This piece carries a 0.17 kg steel bar as ballast and guards both sides of a pool cleaner's body out to at least 150 mm from the middle plane, where a knock of 30 N may land. From the disc's axis and the floor, the bar, 28 mm across and 34 mm long, lies crosswise at x = 51, z = 50, under a lid 55 mm wide on a deck that falls forward at 27° through x = 92, z = 43; the piece slides on from +x over a housing with a roof near z = 29, on it a screw boss 7 mm across at x = 38, y = 0 up to z = 35.5 and a throat 39 mm wide whose front slopes back from x = 28 at the roof to x = 6 at z = 83, guide faces at y = ±21.6, catches at x = −4 undercut by 8°, rails with undersides at z = 48, end stops at x = 34 and shoulders at y = ±25.1, z = 60 to 63. It must come off by hand, flood without trapping air and last in pool water; the yearly need is 20,000.

The adapter is one ABS shell, 2.5 mm thick: a hollow nose with a trough for the bar, and a wing on each side to 160 mm.

A thin wing would hinge on the nose's wall. At its tip, 30 N × 135 mm puts about 4 N m into the root. So a spar about 26 mm deep at the root runs out under each wing, and a short tie joins it to the leading edge.

Two legs, 3 mm thick and 19 mm tall, hold the piece on. Each reaches 38 mm from its root to the catch. Bending it 1.8 mm strains it by 1.5 × 3 × 1.8 / 38² = 0.6 %, which ABS stands again and again. The barbs match the 8° undercut, so a pull draws them in; a finger on the lip at each leg's end frees them.

Two 3 mm vents in the deck let the air out. All faces draw up or down, so a plain two-part mould is enough.

CAD program (CadQuery, mm):

```python
"""Wing adapter."""

import math
import cadquery as cq

WALL = 2.5
CORE_DRAFT = 0.6
LEAD_IN = 0.6
DISC_R = 225
CEILING_Z = 25.5
CATCH_X = -4
CATCH_HALF = 21.4
HOOK_ANGLE = 8
GUIDE_PLAY = 0.2
NOSE_ROWS = ((103, 18, 0, 30.5, 50), (101, 28, 9, 30, 52), (97.5, 36, 18, 29, 54), (92, 43, 27, 27.5, 56))  # tip x, tip z, slope, half width, length of the round
NOSE_BACK = 13
WING_Y = (25.3, 156, 160)  # root, start of the turned-down lip, tip
WING_ROOT = ((58, 22), (56.5, 34), (48.5, 48), (34, 58), (12, 63), (-9, 62))  # x, z from the leading to the trailing edge
WING_TIP = ((-4, 35), (-7, 42), (-13, 49), (-24, 55), (-42, 57), (-63, 50))
WING_LIP = 3.5
CREASE_R, CREASE_H = 1.5, 0.6
PIP_R, PIP_H, PIP_Y = 4, 0.8, 144
LUG_Y, LUG_X, LUG_H, LUG_T = (30.5, 36), (-6, 22), 4, 2
LEG_Y, LEG_T, LEG_Z, LEG_TIP_X = CATCH_HALF + GUIDE_PLAY, 3, (28.9, 48), -14
LEG_TOP, LEG_GUSSET, LEG_LIP, LEG_LEAD, BARB, BARB_PLAY = 68, 8, 2.5, 2, 2, 0.15
EAR_TOP, EAR_HALF = 76, 27
SPAR_T, SPAR_SWEEP, SPAR_LENGTH, TIE_LENGTH = 1.8, 26, 115, 20  # ribs under the wings
NOSE_VENT, NOSE_VENT_D = (41, 22.5), 3
BALLAST_D, BALLAST_LENGTH, BALLAST_AT, BALLAST_PLAY = 28, 34, (51, 50), 0.2


def tan(degrees):
    return math.tan(math.radians(degrees))


def sin(degrees):
    return math.sin(math.radians(degrees))


def cos(degrees):
    return math.cos(math.radians(degrees))


def polar(point, length, angle):
    return point[0] + length * cos(angle), point[1] + length * sin(angle)


def space(point, y=0.0):
    return cq.Vector(point[0], y, point[1])


def sloped(x, z, slope):
    """A plane through (x, 0, z) that falls toward +x by slope."""
    return cq.Plane(origin=(x, 0, z), xDir=(cos(slope), 0, -sin(slope)), normal=(sin(slope), 0, cos(slope)))


def rib(points, half):
    """A side outline drawn out to both sides of the middle plane."""
    return cq.Workplane("XZ").polyline(points).close().extrude(half, both=True)


def bar(rows):
    """A long bar along x whose half width is given at some heights: rows of (z, half width)."""
    return cq.Workplane("YZ").polyline([(y, z) for z, y in both_sides(rows)]).close().extrude(2 * DISC_R, both=True)


def oblong(x0, x1, y0, y1):
    return [(x0, y0), (x1, y0), (x1, y1), (x0, y1)]


def both_sides(points):
    """The closed outline of which points give the +y half."""
    return [*points, *[(p[0], -p[1]) for p in reversed(points)]]


def nose_section(plane, length, half, round_, inset):
    """A tongue that ends at the plane's origin."""
    return (
        cq.Workplane(plane)
        .moveTo(-round_, inset - half)
        .ellipseArc(round_ - inset, half - inset, -90, 90)
        .lineTo(-length, half - inset)
        .lineTo(-length, inset - half)
        .close()
        .val()
    )


def nose(inset):
    sections = [nose_section(sloped(x, z, slope), (x + inset) / cos(slope), half, round_, inset) for x, z, slope, half, round_ in NOSE_ROWS]
    return cq.Workplane(obj=cq.Solid.makeLoft(sections))


def wing_profile(y, inset):
    """Points of the wing's upper face at y, moved inward by inset."""
    share = (y - WING_Y[0]) / (WING_Y[2] - WING_Y[0])
    points = [cq.Vector(a) + (cq.Vector(b) - cq.Vector(a)) * share for a, b in zip(WING_ROOT, WING_TIP)]
    ways = [(points[min(k + 1, len(points) - 1)] - points[max(k - 1, 0)]).normalized() for k in range(len(points))]
    moved = [(p.x - w.y * inset, p.y + w.x * inset) for p, w in zip(points, ways)]
    return [(points[0].x - 1.1 * inset, points[0].y), *moved[1:-1], (points[-1].x, points[-1].y - inset)]


def wing_section(y, inset, past):
    """past carries the section on below the leading edge and behind the trailing edge."""
    points = [space(p, y) for p in wing_profile(y, inset)]
    front, back = points[0] + cq.Vector(0.05 * past, 0, -past), points[-1] + cq.Vector(-past, 0, -0.2 * past)
    corners = [points[-1], *[back] * bool(past), cq.Vector(back.x, y, front.z), *[front] * bool(past), points[0]]
    top = cq.Edge.makeSpline(points, parameters=[0, 1, 2.2, 3.6, 5.4, 7.2])
    return cq.Wire.assembleEdges([top, *[cq.Edge.makeLine(a, b) for a, b in zip(corners, corners[1:])]])


def wing(inset, past=0.0):
    """The +y wing as a solid; with inset and past, the room under it."""
    root, knee, tip = WING_Y
    rows = [(root - past / 2, inset), (knee - inset / 2, inset), (tip - inset / 2, inset + WING_LIP), *[(tip + past, inset + WING_LIP)] * bool(past)]
    return cq.Workplane(obj=cq.Solid.makeLoft([wing_section(y, moved, past) for y, moved in rows], True))


CRADLE_R = BALLAST_D / 2 + BALLAST_PLAY
CRADLE_HALF = BALLAST_LENGTH / 2 + 2 * BALLAST_PLAY
CRADLE_BACK = BALLAST_AT[0] - CRADLE_R - WALL
WINDOW_HALF = LEG_Y + LEG_T + 0.4


def cradle(wall, lean):
    """The ballast's trough, open upward; its sides lean out by lean."""
    r, half, top = CRADLE_R + wall, CRADLE_HALF + wall, 3 * BALLAST_D
    x, z = BALLAST_AT
    back, front = polar(BALLAST_AT, r, 180 + lean), polar(BALLAST_AT, r, -lean)
    return (
        cq.Workplane("XZ")
        .moveTo(*back)
        .threePointArc((x, z - r), front)
        .lineTo(*polar(front, top, 90 - lean))
        .lineTo(*polar(back, top, 90 + lean))
        .close()
        .extrude(2 * half, both=True)
        .intersect(bar([(z - r - 1, half), (z + top, half + (top + r) * tan(lean))]))
    )


def leg_blank():
    """The +y snap leg at its full height. Its barb is undercut like the catch, so that a pull draws it in; a finger on its lip frees it."""
    point = CATCH_X + (LEG_Z[1] - CEILING_Z - 1) * tan(CORE_DRAFT) - BARB_PLAY
    plan = [(CRADLE_BACK + 1, LEG_Y), (point - BARB * tan(HOOK_ANGLE), LEG_Y), (point, LEG_Y - BARB), (point - 2, LEG_Y - BARB), (LEG_TIP_X, LEG_Y + LEAD_IN),
            (LEG_TIP_X, LEG_Y + LEG_T + LEG_LIP), (LEG_TIP_X + 2, LEG_Y + LEG_T + LEG_LIP), (LEG_TIP_X + 2.5, LEG_Y + LEG_T), (CRADLE_BACK + 1, LEG_Y + LEG_T)]
    sections = [
        cq.Workplane("XY", origin=(0, 0, z)).polyline(plan).close().offset2D((z - LEG_Z[1]) * tan(CORE_DRAFT), "intersection").val()
        for z in (LEG_TOP, LEG_Z[0])
    ]
    return cq.Workplane(obj=cq.Solid.makeLoft(sections, True))


def wing_ribs():
    """Under the +y wing a spar runs out from the ear, and a tie joins it to the leading edge, so that the wing does not hinge on the nose's wall."""
    foot, crest = LEG_Z[0], WING_ROOT[3][1] - WALL
    blades = []
    for heading, length, end in ((90 + SPAR_SWEEP, SPAR_LENGTH, crest), (SPAR_SWEEP, TIE_LENGTH, foot)):
        blades.append(
            rib([(-0.5, foot), (length, end), (length, LEG_TOP), (-0.5, LEG_TOP)], SPAR_T)
            .intersect(bar([(z, SPAR_T / 2 + (z - crest) * tan(CORE_DRAFT)) for z in (0, EAR_TOP)]))
            .rotate((0, 0, 0), (0, 0, 1), heading)
            .translate((CRADLE_BACK + 1, EAR_HALF - 0.4, 0))
        )
    spar, tie = blades
    return spar.union(tie).intersect(wing(WALL / 2))


def below_deck(depth):
    """All the space that lies deeper than depth under the nose's deck."""
    deck = cq.Workplane(sloped(*NOSE_ROWS[-1][:3])).workplane(offset=-depth)
    return deck.rect(4 * DISC_R, 4 * DISC_R).extrude(-2 * DISC_R)


tall, ribs = 2 * NOSE_ROWS[0][0], wing_ribs()
ahead = cq.Workplane("YZ", origin=(NOSE_BACK, 0, 0)).rect(4 * DISC_R, 4 * DISC_R).extrude(2 * DISC_R)

half_wing = wing(0)
# crease along the span and a pip near the tip
ends = [space(wing_profile(y, CREASE_R - CREASE_H)[2], y) for y in (WING_Y[0] + 1, WING_Y[1] - 2)]
crease = cq.Solid.makeCylinder(CREASE_R, (ends[1] - ends[0]).Length, ends[0], ends[1] - ends[0])
pip = cq.Workplane("XY").sphere(PIP_R).translate(space(wing_profile(PIP_Y, PIP_R - PIP_H)[1], PIP_Y))
half_wing = half_wing.union(cq.Workplane(obj=crease)).union(pip)
# arched ribs at the root
for y in LUG_Y:
    top = wing_profile(y, 0)[-2][1]
    lug = (
        cq.Workplane("XZ", origin=(0, y, 0))
        .moveTo(LUG_X[0], top - 3)
        .threePointArc((sum(LUG_X) / 2, top + LUG_H), (LUG_X[1], top - 3))
        .close()
        .extrude(LUG_T / 2, both=True)
    )
    half_wing = half_wing.union(lug)

window = (
    cq.Workplane("XY", origin=(0, 0, LEG_Z[1]))
    .polyline(oblong(0, CRADLE_BACK - 0.5, -WINDOW_HALF, WINDOW_HALF))
    .close()
    .extrude(tall)
)
room = nose(WALL).intersect(below_deck(WALL)).intersect(ahead).union(window)

gusset = [(CRADLE_BACK - LEG_GUSSET, LEG_Z[1]), (CRADLE_BACK - 1, LEG_TOP - 2), (CRADLE_BACK + 2, LEG_TOP - 2)]
tip = [(LEG_TIP_X - 1, 0), (LEG_TIP_X - 1, LEG_Z[1] - LEG_LEAD), (LEG_TIP_X + 2 * LEG_LEAD, LEG_Z[1])]
leg = leg_blank().intersect(rib([(CRADLE_BACK + 2, 0), *tip, *gusset], 2 * LEG_Y))

# the legs spring from two ears between the cradle's back wall and the nose's sides
ear = (
    cq.Workplane("XY", origin=(0, 0, EAR_TOP))
    .polyline(oblong(CRADLE_BACK - 0.5, CRADLE_BACK + WALL, CRADLE_HALF - 1, EAR_HALF))
    .close()
    .extrude(LEG_Z[0] - EAR_TOP, taper=CORE_DRAFT)
)
# a web under the cradle's end braces each ear and rests on the housing's roof
web = (
    cq.Workplane("XY", origin=(0, 0, BALLAST_AT[1]))
    .polyline(oblong(CRADLE_BACK + 1, BALLAST_AT[0] - WALL, CRADLE_HALF - 0.2, CRADLE_HALF + WALL - 0.2))
    .close()
    .extrude(LEG_Z[0] - BALLAST_AT[1], taper=CORE_DRAFT)
)
inside = (
    cradle(WALL, CORE_DRAFT)
    .union(ear)
    .union(web)
    .union(ear.mirror("XZ"))
    .union(web.mirror("XZ"))
    .intersect(below_deck(1))
)

wing_room = wing(WALL, 8)
# the nose's air leaves by two vents in the deck, under the lid
vents = (
    cq.Workplane("XY", origin=(0, 0, BALLAST_AT[1]))
    .pushPoints(both_sides([NOSE_VENT]))
    .circle(NOSE_VENT_D / 2)
    .extrude(EAR_TOP - BALLAST_AT[1])
)
adapter = (
    nose(0)
    .intersect(ahead)
    .union(half_wing)
    .union(half_wing.mirror("XZ"))
    .cut(room)
    .cut(wing_room)
    .cut(wing_room.mirror("XZ"))
    .union(inside)
    .union(leg)
    .union(leg.mirror("XZ"))
    .union(ribs)
    .union(ribs.mirror("XZ"))
    .cut(cradle(0, CORE_DRAFT))
    .cut(vents)
)

result = adapter
```
